Each pole of a 2000 A circuit breaker has a moulded carrier that holds the moving contacts. Two side members, one on each flank, join it to its pivot on the lower busbar. Design that member.

Datum is the contacts' pin, "up" is along the open contacts; "forward" is towards the fixed contact.

- It takes four 8 mm pins: the contacts' pin; a tie pin 22 mm back, 2 up; the drive link's pin 22.6 back, 26.8 down; and the pivot 7.5 forward, 87.8 down.
- The carrier's flank lies on one side. A guide rib of the casing stands 3.3 mm from that flank.
- It swings 20° about the pivot, 12,000 times.
- The link pushes with up to 10 kN a pole at a fault's peak, an estimate, shared by two members.
- The busbar's alternating field passes through it all the time.
- Two a pole, four poles, 3,000 breakers: 24,000 a year.

Ordinary steel this close to 2000 A of alternating current would heat up in the field. Austenitic stainless steel is hardly magnetic, and is strong enough for a thin plate. At 24,000 a year it is blanked from strip.

- **Thickness 3 mm:** it leaves 0.3 mm to the guide rib. At 5 kN a leg, the link pin's hole bears 5,000/(8 × 3) = 208 MPa if the carrier takes no share.
- **Outline:** the three upper holes form a triangle, which is filled in so that the link's push reaches the contacts' pin without bending separate arms. The plate tapers from there into a single shank, 18 mm wide, which ends at the pivot. Its bending in a fault is still to be tested.
- **Holes:** all four are reamed in one jig. The two legs of a pole then match, and their pins stay parallel.

CAD program (CadQuery, mm):

```python
"""Carrier leg."""

import math
import cadquery as cq


def polar(radius, angle):
    return complex(radius * math.cos(math.radians(angle)), radius * math.sin(math.radians(angle)))


def heading(p):
    return math.degrees(math.atan2(p.imag, p.real))


def turned(p, about, angle):
    return about + (p - about) * polar(1, angle)


def meet(a, from_a, b, from_b, hand):
    """The point at these distances from a and b, left (1) or right (-1) of the line from a to b."""
    span = abs(b - a)
    return a + polar(from_a, heading(b - a) + hand * math.degrees(math.acos((from_a**2 + span**2 - from_b**2) / (2 * from_a * span))))


def asin(ratio):
    return math.degrees(math.asin(ratio))


CASE_FRONT = 57
LOWER_Z = 98
PIN_D = 8
POLE_SHAFT = complex(CASE_FRONT, 198)
ARM = 32
ARM_ANGLE = -83
SHAFT_SWING = 51.5
LINK_LENGTH = 54
ARM_OPEN, ARM_SHUT = (POLE_SHAFT + polar(ARM, ARM_ANGLE + turn) for turn in (0, SHAFT_SWING))
CARRIER_PIVOT, EYE_RADIUS, FINGER_SHUT, FINGER_ROCK = complex(150, LOWER_Z), 68, 164 + 185j, 14
EYE_OPEN, EYE_SHUT = (meet(CARRIER_PIVOT, EYE_RADIUS, arm, LINK_LENGTH, -1) for arm in (ARM_OPEN, ARM_SHUT))
CARRIER_SWING = heading((EYE_OPEN - CARRIER_PIVOT) / (EYE_SHUT - CARRIER_PIVOT))
FINGER_PIN, CARRIER_TILT = turned(FINGER_SHUT, CARRIER_PIVOT, CARRIER_SWING), CARRIER_SWING - FINGER_ROCK
CARRIER_TIE = -22 + 2j
LEG_T = 3
CARRIER_EYE, LEG_FOOT = ((p - FINGER_PIN) / polar(1, CARRIER_TILT) for p in (EYE_OPEN, CARRIER_PIVOT))


def uv(p):
    return (p.real, p.imag)


def arm(a, ra, b, rb):
    """A lever: two round ends (centre, radius), joined by their tangents."""
    way = polar(1, heading(b - a))
    left, right = (way * polar(1, s * (90 - asin((ra - rb) / abs(b - a)))) for s in (1, -1))
    return (
        cq.Workplane("XY")
        .moveTo(*uv(a + ra * right))
        .lineTo(*uv(b + rb * right))
        .threePointArc(uv(b + rb * way), uv(b + rb * left))
        .lineTo(*uv(a + ra * left))
        .threePointArc(uv(a - ra * way), uv(a + ra * right))
        .close()
        .extrude(LEG_T)
    )


knee = LEG_FOOT * 0.7

pins = (
    cq.Workplane("XY")
    .pushPoints([uv(p) for p in (0j, CARRIER_TIE, CARRIER_EYE, LEG_FOOT)])
    .circle(PIN_D / 2)
    .extrude(LEG_T)
)

result = (
    cq.Workplane("XY")
    .polyline([uv(p) for p in (0j, CARRIER_TIE, CARRIER_EYE, knee)])
    .close()
    .extrude(LEG_T)
    .union(arm(LEG_FOOT, 9, 0j, 9.5))
    .union(arm(0j, 9, CARRIER_TIE, 9.5))
    .union(arm(CARRIER_TIE, 9, CARRIER_EYE, 9))
    .union(arm(CARRIER_EYE, 9.5, knee, 8))
    .cut(pins)
)
```
